The hinges of a cabinet door bind at 125 degrees. A stay between door and frame must end the swing before that, at 120 degrees.

Positions are from the hinge axis, with the door shut:
- A screw on the door sits 265.5 mm toward the lock and 5 mm into the cabinet. It moves with the door.
- A screw under the frame's lintel sits 265.5 mm toward the lock and 28 mm into the cabinet.
- Both are upright shoulder screws at the same height: shoulder 8 mm across and 3 mm long, head 13 mm across.
- The cabinet is free to a depth of 550 mm.

The stay must not hinder the door from shutting. At the stop, someone may push the door on with 100 N at the lock, 735 mm from the hinge. The cabinet stands indoors. 600 stays are needed a year.

As the door swings to 120 degrees, the distance between the two screws grows from 23 to 472 mm. A flat bar with a hole for the door's screw and a long slot for the other follows this without further joints.

The slot ends 476.2 mm from the hole's centre, so the 8 mm shoulder meets its end at 120 degrees. The near end leaves 4.4 mm before the shoulder when the door is shut.

At the stop the stay pulls with a lever of 123 mm about the hinge: 100 x 735 / 123 = 598 N. The bar is 18 mm wide and the slot 8.4, which leaves two strips of 4.8 x 2.5 mm. They carry 598 / 24 = 25 MPa.

The 2.5 mm sheet has 0.5 mm of play under the screw heads, so it turns freely, and the heads cover the slot's edges. It is laser cut from galvanised sheet and needs no bend.

CAD program (build123d, mm):

```python
"""Door stay. Turns on the door at its origin; the end of its slot meets the screw under the lintel."""

from build123d import *

WIDTH, DEPTH, HEIGHT, PLINTH_H = 800, 600, 2000, 100
TOP = PLINTH_H + HEIGHT
FRAME = 45
GRID_IN = 30
GRID_Y = DEPTH / 2 - GRID_IN
LINTEL = TOP - FRAME
PANEL_IN = 15
DOOR_W, DOOR_Y = WIDTH - 2 * PANEL_IN, -DEPTH / 2 - 5
DOOR_T = 2
DOOR_SWING = 120
HINGE_IN = 7
HINGE_X, HINGE_Y = -DOOR_W / 2 + HINGE_IN, DOOR_Y + HINGE_IN
STAY_X, STAY_W, STAY_T, STAY_SLOT = -112.5, 18, 2.5, 8.4
STAY_BLOCK_W = 20
STAY_BLOCK_T = 12
STAY_SHOULDER = (8, 3)
STAY_PIVOT, STAY_PIN = (Vector(STAY_X, y, LINTEL - STAY_BLOCK_T) for y in (DOOR_Y + DOOR_T + STAY_BLOCK_W / 2, -GRID_Y))
STAY_OPEN = STAY_PIN - (HINGE_X, HINGE_Y) - (STAY_PIVOT - (HINGE_X, HINGE_Y)).rotate(Axis.Z, -DOOR_SWING)  # from its pivot to its pin, with the door wide open
CUT = Mode.SUBTRACT
XY = Plane.XY


def prism(shape, start, end, plane=XY, mode=Mode.ADD, draft=0):
    """Extrudes a sketch between two heights over a plane; with draft it narrows toward the end."""
    way = plane.z_dir if end > start else -plane.z_dir
    faces = [f if f.normal_at().dot(way) > 0 else -f for f in (plane.offset(start) * shape).faces()]
    extrude(faces, amount=abs(end - start), dir=way, taper=draft, mode=mode)


def discs(d, points=((0, 0),)):
    with BuildSketch() as sketch:
        with Locations(*points):
            Circle(d / 2)
    return sketch.sketch


def slots(length, w, points=((0, 0),), angle=0):
    with BuildSketch() as sketch:
        with Locations(*points):
            SlotOverall(length, w, rotation=angle)
    return sketch.sketch


def drill(d, points, start, end, plane=XY):
    prism(discs(d, points), start, end, plane, CUT)


def bore(d, start, end):
    drill(d, [(0, 0)], start, end)


start, end = (STAY_PIN - STAY_PIVOT).length - STAY_SLOT, STAY_OPEN.length + STAY_SHOULDER[0] / 2
with BuildPart() as part:
    prism(slots(end + STAY_W, STAY_W, [(0, end / 2)], 90), 0, STAY_T)
    prism(slots(end - start, STAY_SLOT, [(0, (start + end) / 2)], 90), 0, STAY_T, mode=CUT)
    bore(STAY_SLOT, 0, STAY_T)

result = part.part
```
